This is the front half of the weather cover round a turning camera head. Its datum is the centre of the top face of a 98 mm round neck: the tilt axis lies 53 mm above, carried by 42 mm round bosses that end 66 mm to each side, and camera housings turn past at 68 mm. The drives and wiring inside reach 59 mm forward, 48 mm to each side and 100 mm up. A matching rear half meets it on the plane through the neck's axis, held by four M3 screws from behind, 57.5 mm to each side and 33 mm above and below the tilt axis; an M3 thread in the neck, 6 mm below its top and 20° to the right of straight ahead, fixes the cover. It must seal to IP65 and bear hand pressure, 100 a year.

The cover carries no camera, only hands and weather, so 3 mm of PA12 is enough. The rounded box blends into a round collar and two round openings, which suits powder printing; a mould for 100 a year would stand idle. Paint finishes it.

The skin is 132 mm wide, which leaves 2 mm to the turning housings, and 66 mm deep, so 63 mm is free inside for the 59 needed.

Every joint leaves a 1 mm gap for 1.5 mm foam: at the rim, round the neck and round both bosses. Four 8 mm pads stand proud of the rim and meet the rear half, so the screws can't crush the foam. Behind each pad, a lug 14 mm deep has a 4 mm hole for a melted-in M3 insert, because threads in the plastic would wear with each opening.

The collar's bore is 98.4 mm, an easy fit on the neck. One recessed M3 screw there stops the cover from turning. Its hole lies above the neck's foam, so the screw needs a sealing patch under its head, or water gets in past it.

CAD program (CadQuery, mm):

```python
"""Body front."""

import math
import cadquery as cq

RUBBER_LEFT = 0.8
CLEARANCE = {2: 2.4, 2.5: 2.9, 3: 3.4, 4: 4.5, 5: 5.5, 6: 6.6, 8: 9}  # ISO 273, medium
MAST_TOP = 926
ADAPTER_T = 4
ISOLATOR_H = 25
FOOT_GASKET = 2.5
FOOT_Z = MAST_TOP + 2 * ADAPTER_T + ISOLATOR_H + RUBBER_LEFT * FOOT_GASKET
FOOT_H = 66
TILT_Z = 1118
HUB_R = 49
HUB_TOP = FOOT_Z + FOOT_H + 38
CHEEK_X = 36
CHEEK_T = 12
BODY_X = 66
BOSS_R = 21

AXIS_H = TILT_Z - HUB_TOP
BODY_SPOTS = [(x, AXIS_H + z) for x in (57.5, -57.5) for z in (33, -33)]
BODY_GRIP = 14
BODY_GAP = 1
BODY_ROWS = [(0, 66, -63, 73, 4.5), (16, 66, -63, 72, 4.5), (32, 66, -62.5, 69, 4.5), (44, 65, -61, 65, 4.1), (55, 60, -58, 59, 3.1), (BODY_X, 55, -55, 55, 2.4)]


def body_half(wall):
    """The front half of the body, or with a wall the room inside it."""
    sections = []
    mirrored = [(-x, *rest) for x, *rest in reversed(BODY_ROWS[1:])]
    for x, half, low, high, n in mirrored + BODY_ROWS:
        x = max(min(x, BODY_X - wall), wall - BODY_X)
        mid, tall = AXIS_H + (low + high) / 2, (high - low) / 2 - wall
        turns = [math.pi * k / 16 for k in range(17)]
        reach = [(abs(math.cos(t)) ** n + abs(math.sin(t)) ** n) ** (-1 / n) for t in turns]
        points = [
            cq.Vector(x, -(half - wall) * r * math.sin(t), mid + tall * r * math.cos(t))
            for t, r in zip(turns, reach)
        ]
        curve = cq.Edge.makeSpline(
            points,
            tangents=[cq.Vector(0, -1, 0), cq.Vector(0, 1, 0)],
            parameters=list(range(17)),
        )
        sections.append(cq.Wire.assembleEdges([curve, cq.Edge.makeLine(points[-1], points[0])]))
    return cq.Workplane(obj=cq.Solid.makeLoft(sections))


COLLAR_SEAL_Z = (-16, -12)


def body_shell():
    """A half of the body up to the middle plane, with a lug for each screw."""
    lug_x = CHEEK_X + CHEEK_T + 1.5
    lugs = (
        cq.Workplane("XZ", origin=(0, 1, 0))
        .pushPoints([(math.copysign((lug_x + BODY_X) / 2, x), z) for x, z in BODY_SPOTS])
        .rect(BODY_X - lug_x, 14)
        .extrude(BODY_GRIP + 1)
    )
    room = body_half(3).cut(lugs)
    for s in (1, -1):
        room = room.cut(
            cq.Workplane("YZ", origin=(s * (BODY_X - 7), 0, AXIS_H)).circle(BOSS_R + 4).extrude(s * 7)
        )

    collar = (
        cq.Workplane("XZ")
        .polyline([(0, -19), (HUB_R + 2, -19), (HUB_R + 4, -14), (HUB_R + 4, 12), (0, 12)])
        .close()
        .revolve(360, (0, 0), (0, 1))
    )
    # raised panel
    panel = (
        cq.Workplane("XZ", origin=(0, -61, AXIS_H + 3))
        .placeSketch(cq.Sketch().rect(76, 86).vertices().fillet(10))
        .extrude(5.6, taper=45)
    )
    rear = cq.Workplane("XY").box(160, 80 + BODY_GAP / 2, 170, centered=(True, False, False)).translate((0, -BODY_GAP / 2, -30))
    hub = cq.Workplane("XY", origin=(0, 0, -30)).circle(HUB_R + 0.2).extrude(40)
    seal = (
        cq.Workplane("XY", origin=(0, 0, COLLAR_SEAL_Z[0]))
        .circle(HUB_R + BODY_GAP)
        .extrude(COLLAR_SEAL_Z[1] - COLLAR_SEAL_Z[0])
    )
    bosses = cq.Workplane("YZ", origin=(0, 0, AXIS_H)).circle(BOSS_R + BODY_GAP).extrude(80, both=True)
    return body_half(0).union(collar).union(panel).cut(room).cut(rear).cut(hub).cut(seal).cut(bosses)


def body_cover():
    """The halves meet on four stops, with the seal's gap between their rims."""
    stops = cq.Workplane("XZ").pushPoints(BODY_SPOTS).circle(4).extrude(BODY_GAP)
    return body_shell().union(stops)


inserts = cq.Workplane("XZ").pushPoints(BODY_SPOTS).circle(2).extrude(8)

collar_plane = cq.Workplane("XZ", origin=(0, -HUB_R - 3, -6))
collar_screw = (
    collar_plane.circle(CLEARANCE[3] / 2)
    .extrude(-6)
    .union(collar_plane.circle(3.5).extrude(10))
    .rotate((0, 0, 0), (0, 0, 1), -20)
)

result = body_cover().cut(inserts).cut(collar_screw)
```
